- Carries drive from a bevel gear to two sprockets, one at each end, in a track of a tank crawler. 24 a year.
- Distances run from the shaft's middle.
- Two ball bearings, bore 15 mm, 7 wide, with inner faces at 17 mm each side.
- Two rotary lip seals for a 15 mm shaft, from 25 to 32 mm each side. They are already in the housing when the shaft end passes through.
- Bevel gear: bore 15 mm, from 3 to 17 mm on one side, with a keyway for a 5 x 5 x 12 key.
- Sprockets: hexagon hole 11 mm across flats, from 33.5 to 38.5 mm each side. They come off from outside.
- Torque 9.5 N m, peak 12 N m, at 30 rpm. One sprocket may take it all.
- Abrasive alkaline sludge outside the seals.

The seal lips decide the material. Grit under them would score a soft shaft, so it is 420 stainless, turned, hardened, and ground on bearing seats and seal lands.

A 19 mm collar from -17 to +3 mm fills the space beside the gear. Collar and gear together locate both bearings' inner rings.

The ends are hexagons 10.95 mm across flats. Their corners measure 12.6 mm, so they pass through the 15 mm seals. A cone from 13 to 15 mm, 2 mm long, then opens the lips onto their land.

Each end is tapped M6 for a screw and washer. It stops 0.2 mm short of the sprocket's face, so the washer clamps the sprocket and not the shaft.

With the M6 bore inside it, a hexagon sees about 51 MPa at 12 N m. The keyway is 3 mm deep.

CAD program (CadQuery, mm):

```python
"""Sprocket shaft."""

import math

import cadquery as cq

PITCH = 1  # M6
TRACK_BEARING_Z = 17
TRACK_SHAFT = 15
TRACK_HEX = 11
SEAL_CONE = (13, 2)  # leads the seals' lips from the hexagon up to their land: small end, length
BEVEL_SEAT_Z = 3
SPROCKET_Z = (28, 38.5)
SPROCKET_WEB = 33.5

end, collar = SPROCKET_Z[1] - 0.2, 19
nose = [(TRACK_SHAFT / 2, SPROCKET_WEB - SEAL_CONE[1]), (SEAL_CONE[0] / 2, SPROCKET_WEB), (SEAL_CONE[0] / 2, end)]

# The lathe's part
shaft = (
    cq.Workplane("XZ")
    .polyline([
        (0, -end),
        *[(r, -z) for r, z in nose[::-1]],
        (TRACK_SHAFT / 2, -TRACK_BEARING_Z),
        (collar / 2, -TRACK_BEARING_Z),
        (collar / 2, BEVEL_SEAT_Z),
        (TRACK_SHAFT / 2, BEVEL_SEAT_Z),
        *nose,
        (0, end),
    ])
    .close()
    .revolve(360, (0, 0, 0), (0, 1, 0))
)
shaft = shaft.edges(cq.selectors.RadiusNthSelector(-1)).chamfer(0.3)
shaft = shaft.faces("<Z or >Z").edges().chamfer(0.5)

# Hexagons, and blind threads for screws that enter by 10.5
thread = round(10.5 + 1.5 * PITCH + 0.1, 1)
depth = round(thread + 1.5 * PITCH + 0.15, 1)
for way, side in ((1, ">Z"), (-1, "<Z")):
    shaft = shaft.cut(
        cq.Workplane("XY", origin=(0, 0, way * SPROCKET_WEB))
        .circle(collar / 2)
        .polygon(6, (TRACK_HEX - 0.05) / math.cos(math.pi / 6))
        .extrude(way * (end - SPROCKET_WEB))
    )
    shaft = shaft.faces(side).workplane(origin=(0, 0, way * end)).cboreHole(6 - PITCH, 6, thread, depth)

# DIN 6885 keyway
shaft = shaft.cut(
    cq.Workplane("YZ", origin=(TRACK_SHAFT / 2 - 3, 0, 0))
    .center(0, 10)
    .slot2D(7 + 5, 5, 90)
    .extrude(3)
)

result = shaft
```
